This is the spring of a small accelerometer that works in a conductive, salted fluid. One end is clamped between two flat steel faces, 13 mm in diameter, by two M2 screws set 7 mm apart across the spring. The other end carries a 1.45 g steel mass, 10 mm across, whose 3 mm pin is glued in with silver-filled epoxy, as the spring is also the mass's electrical lead; its centre is 27.5 mm from the clamp's. Fixed stops stand 0.6 mm away on both sides. At 6 m/s² the mass should move less than 0.05 mm, and a knock against the stops must leave no set. We need 100 a year.

Spring strip of 301 has the yield for this, conducts, and withstands the fluid. At this volume the outline is cut by laser and passivated, with no blanking tool.

The stiffness comes from a strip 3 mm wide and 0.3 mm thick, free for 16 mm between the clamp's edge and the mass. With buoyancy taken off, 6 m/s² pulls with about 0.0085 N and moves the mass 0.02 mm, a thirtieth of the gap. Stiffness goes with the cube of thickness, so 0.15 mm strip would move eight times as far and miss the limit. Against the stops the root stays below 200 MPa, far from yield.

Each end widens to its neighbour's size: a 13 mm pad with two 2.4 mm holes, and a 10 mm disc with a 3.1 mm hole for the pin.

The model, in build123d:

```python
"""Sensing leaf. The clamp's centre is at x = -15.5, the mass's at x = 12."""

from math import cos, radians, sin
from build123d import *

CLEAR = {2: 2.4, 3: 3.4, 4: 4.5, 5: 5.5, 6: 6.6, 8: 9, 10: 10.5, 12: 13}
PLAY = 0.2  # the pin's hole takes half of it, on the diameter
LEAF_T = 0.3
LEAF_W = 3
LEAF_ROOT_X = -9
LEAF_M = 2
LEAF_SCREWS = 7
LEAF_POST_D = 13
MASS_X = 12
MASS_D = 10
MASS_PIN = 3
LEAF_POST_X = LEAF_ROOT_X - LEAF_POST_D / 2


def ring_of(radius, count, start=0):
    """Evenly spaced places on a circle."""
    return [(radius * cos(radians(start + 360 * k / count)), radius * sin(radians(start + 360 * k / count))) for k in range(count)]


LEAF_HOLES = ring_of(LEAF_SCREWS / 2, 2, 90)  # from the clamp's centre


def leaf_pad():
    with BuildSketch() as s, Locations((LEAF_POST_X, 0)):
        Circle(LEAF_POST_D / 2)
        with Locations(*LEAF_HOLES):
            Circle(CLEAR[LEAF_M] / 2, mode=Mode.SUBTRACT)
    return s.sketch


with BuildPart() as p:
    with BuildSketch():
        add(leaf_pad())
        with Locations((LEAF_POST_X, 0)):
            Rectangle(MASS_X - LEAF_POST_X, LEAF_W, align=(Align.MIN, Align.CENTER))
        with Locations((MASS_X, 0)):
            Circle(MASS_D / 2)
            Circle((MASS_PIN + PLAY / 2) / 2, mode=Mode.SUBTRACT)
    extrude(amount=LEAF_T)

result = p.part
```
